Background: a ram's rod leaves the foot of a cast housing, and return air must be held in round it. Datum: the foot's underside, z up; nothing may stand below it.
- Housing: M64 x 1.5 to z 7.5, shoulder at z 10, bore 58 to z 25.5, then a cone to bore 54 from z 29.5 to beyond z 64.
- Air enters the 58 bore by a 5 mm drilling at z 19.5.
- Rod 35 mm, chromed, 13 mm stroke; seal and wiper 35 x 43, wear band 38 x 35.
- The ram's shank seal and scraper need a 50 mm bore from z 39 to 62. Its step comes down to z 37.5.
- 0.8 MPa inside, coolant mist below. Must unscrew for new seals. 4,000 a year.

One piece can guide the rod and form the 50 mm return bore. Turned from 6061 tube in a single chucking, the two bores are in line.

The outside follows the housing's steps. The lower O-ring stops at z 12 to 14.7, below the air drilling, and the upper one passes through the wider bore without touching, so neither is dragged over the hole's edge. Between them air runs round the gland and in through a 4 mm port at z 25.5.

The inner floor lies at z 36.5, which leaves 1 mm under the ram's step.

Air pushes the gland outward on 1,353 mm², or 1.1 kN at 0.8 MPa; the greased thread, tightened to 40 N m against the shoulder, holds about three times that. Two 5 mm holes in the flush face take a pin spanner.

The model, in build123d:

```python
"""Gland."""

from build123d import *

RETURN_BORE = 50
ROD_D = 35
PLAY, SPIGOT_PLAY, LAND_PLAY = 0.05, 0.1, 0.3  # on diameter: off the gland in the 58 seat and in the 54 seat; added to the rod's for the lands beside its seals
GLAND_THREAD = 64
GLAND_THREAD_H = 7.5
GLAND_SEATS = (58, 54)
RELIEF = 2.5
GLAND_H, GLAND_STEP, GLAND_FLOOR, GLAND_MOUTH, GLAND_PINS = 64, 16.5, 36.5, 38, 53
GLAND_OUTSIDE = [(54.8, 12, 2.65), (50.8, 30.5, 2.65)]  # O-rings below and above the return air
GLAND_INSIDE = [(43, 1.5, 4.15), (43, 8, 6), (38, 15.5, 5.8)]  # wiper, rod seal, band
GLAND_ROOM, GLAND_PORT, GLAND_PORT_L = (39, 23), (4, 25.5), 8  # diameter and z
HOLD_HOLE = (5, 5)  # diameter and depth, for a pin spanner
CUT = Mode.SUBTRACT


def turned(*points):
    """A solid of revolution about z through (diameter, z) points; a third value rounds that corner."""
    with BuildPart() as piece:
        with BuildSketch(Plane.XZ) as section:
            Polygon(*[(d / 2, z) for d, z, *_ in points], align=None)
            for d, z, radius in (p for p in points if len(p) == 3):
                fillet(section.vertices().sort_by_distance((d / 2, z))[0], radius)
        revolve(axis=Axis.Z)
    return piece.part


def ring(d1, z, width, d2):
    return turned((d1, z), (d2, z), (d2, z + width), (d1, z + width))


def drilled(at, along, *steps, point=True, above=1):
    """The room of a hole from above its mouth, in (diameter, depth) steps, with the drill's point."""
    tops = [-above] + [depth for _, depth in steps]
    wall = [p for (d, depth), top in zip(steps, tops) for p in ((d, top), (d, depth))]
    return turned((0, -above), *wall, (0, tops[-1] + 0.3 * steps[-1][0] * point)).moved(Plane(at, z_dir=along).location)


GLAND_SHOULDER = GLAND_THREAD_H + RELIEF
GLAND = [(GLAND_THREAD - 1, 0), (GLAND_THREAD, 0.5), (GLAND_THREAD, GLAND_THREAD_H), (GLAND_THREAD - 2, GLAND_THREAD_H + 1), (GLAND_THREAD - 2, GLAND_SHOULDER),
         (GLAND_SEATS[0] - PLAY, GLAND_SHOULDER), (GLAND_SEATS[0] - PLAY, GLAND_STEP - 1), (GLAND_SEATS[1] - SPIGOT_PLAY, GLAND_STEP), (GLAND_SEATS[1] - SPIGOT_PLAY, GLAND_H - 0.5), (GLAND_SEATS[1] - 1, GLAND_H)]
GLAND_BORE = [(GLAND_MOUTH, 0), (GLAND_MOUTH, GLAND_INSIDE[0][1] + 1), (ROD_D + LAND_PLAY, GLAND_INSIDE[0][1] + 1), (ROD_D + LAND_PLAY, GLAND_ROOM[1]), GLAND_ROOM, (GLAND_ROOM[0], GLAND_FLOOR),
              (RETURN_BORE, GLAND_FLOOR), (RETURN_BORE, GLAND_H - 1.5), (RETURN_BORE + 1.2, GLAND_H)]

with BuildPart() as gland:
    add(turned(*GLAND, *GLAND_BORE[::-1]))
    add([ring(*groove, GLAND_THREAD) for groove in GLAND_OUTSIDE] + [ring(*groove, 0) for groove in GLAND_INSIDE], mode=CUT)
    add(drilled((GLAND_SEATS[1] / 2, 0, GLAND_PORT[1]), (-1, 0, 0), (GLAND_PORT[0], GLAND_PORT_L)), mode=CUT)
    with PolarLocations(GLAND_PINS / 2, 2):  # for a pin spanner: 40 N m, greased, clamps with three times the air's load
        add(drilled((0, 0, 0), (0, 0, 1), HOLD_HOLE), mode=CUT)

result = gland.part
```
